The long aluminium cover of a linear module sags by up to 0.7 mm, and people sometimes lean on it. Design the pad that lets it ride on the carriage passing underneath. Two pads sit on each carriage, so 120 a year.

Heights are from the carriage's top face. Each pad has a round-ended pocket there, 56 long across the travel and 17 wide, 1.8 deep, with two M3 threads 8 either side of the centreline. The cover's lowest points are two flat-footed ridges, at +1.5 when the cover is straight. Their feet are 4 wide, centred 18.5 either side of the centreline. Between the ridges the cover is 9 above the carriage. The ball nut's steel flange, at the carriage's rear end, passes under the ridges too, with its top at +0.5.

The carriage moves at 117 mm/s all day, in greasy air with rubber dust. Take 200 N for a leaning hand, on one pad.

The pad must slide on aluminium without grease of its own and without scoring it, so I make it of acetal. At 120 a year it is milled from sheet.

It is a round-ended strip, 55 x 16, which drops into the pocket with 0.5 to spare all round. The two screws hold the pad down and, with only 0.2 of play, take the sideways drag too. At 3 thick it stands 1.2 above the carriage. A straight cover clears it by 0.3, and a sagging one rests on it before it can reach anything metal.

The two ridge feet bear on about 2 x 4 x 16 = 128 mm², so a 200 N push gives 1.6 MPa, which acetal carries easily. The screws sit 8 from the middle. Their button heads stand on the pad's top, but between the ridges, where the cover is high above them.

The part in OpenSCAD (millimetres):

```openscad
// Cover glide. The long cover sags and is fitted with its bow downward; it rides on these, clear of carriage and nut.
// y runs across the travel, and z = 0 is the pad's underside, on the pocket's floor, 1.8 below the carriage's top face.

$fn = 96;

CLEARANCE = 3.4;  // M3
GLIDE = [55, 16, 3];
GLIDE_SCREWS = [-8, 8];

eps = 0.01;

// A slot along y, by its overall length and width.
module slot(length, width) {
    hull()
        for (side = [-1, 1])
            translate([0, side * (length - width) / 2])
                circle(d = width);
}

module glide() {
    difference() {
        linear_extrude(GLIDE[2])
            slot(GLIDE[0], GLIDE[1]);
        for (y = GLIDE_SCREWS)
            translate([0, y, -eps])
                cylinder(d = CLEARANCE, h = GLIDE[2] + 2 * eps);
    }
}

glide();
```
